At each of the two elbows of a robot arm, an eight-sided tube end stands open and has to be shut against dust and knocks, yet be opened by hand tools. The tube's end is 106 mm across flats, a square with 24 mm cut off each corner, and has a core hole of 2.3 mm, 11 deep, for a 2.9 × 13 tapping screw at 37 mm either way from the middle, near each corner. The cap carries no load but its own weight and should hide the screw heads; six are needed a year, three painted white and three dark.

Six light caps a year don't repay a mould, and milling would turn most of a block into chips. Sintered PA12 gives the facets, the hollow and the screw wells in one step, and takes paint.

The outline follows the tube, so the faces run on unbroken. The cap is 22 mm high, with a 9 mm chamfer round its end that sheds knocks. Inside it is hollowed to 86 mm across flats and 18 deep. That leaves a 4 mm end wall, and about 3.5 mm where the hollow comes nearest the chamfer. The open side lets the powder out.

The hollow's corners are cut by 27 mm, which leaves solid corners for the screws. Each has a 6.4 mm well from outside, ending 5 mm above the seat, so the 13 mm screw reaches 8 mm into its core hole and its head lies deep in the corner.

The part in CadQuery (millimetres):

```python
"""Crown cap."""

import cadquery as cq

CLEAR = {3: 3.4, 4: 4.5, 5: 5.5, 6: 6.6, 8: 9, 10: 11}  # clearance holes
BOOM_CHAMFER = 24
CROWN_AF = 106
CROWN_CAP_L = 22
CROWN_SCREW, CROWN_GRIP = 37, 5


def octagon(flats, cut, length):
    return cq.Workplane("XY").rect(flats, flats).extrude(length).edges("|Z").chamfer(cut)


cap = (
    octagon(CROWN_AF, BOOM_CHAMFER, CROWN_CAP_L)
    .faces(">Z")
    .edges()
    .chamfer(9)
    .cut(octagon(86, 27, CROWN_CAP_L - 4))
    .copyWorkplane(cq.Workplane("XY", origin=(0, 0, CROWN_CAP_L)))
    .rarray(2 * CROWN_SCREW, 2 * CROWN_SCREW, 2, 2)
    .cboreHole(CLEAR[3], 6.4, CROWN_CAP_L - CROWN_GRIP)
)

result = cap
```
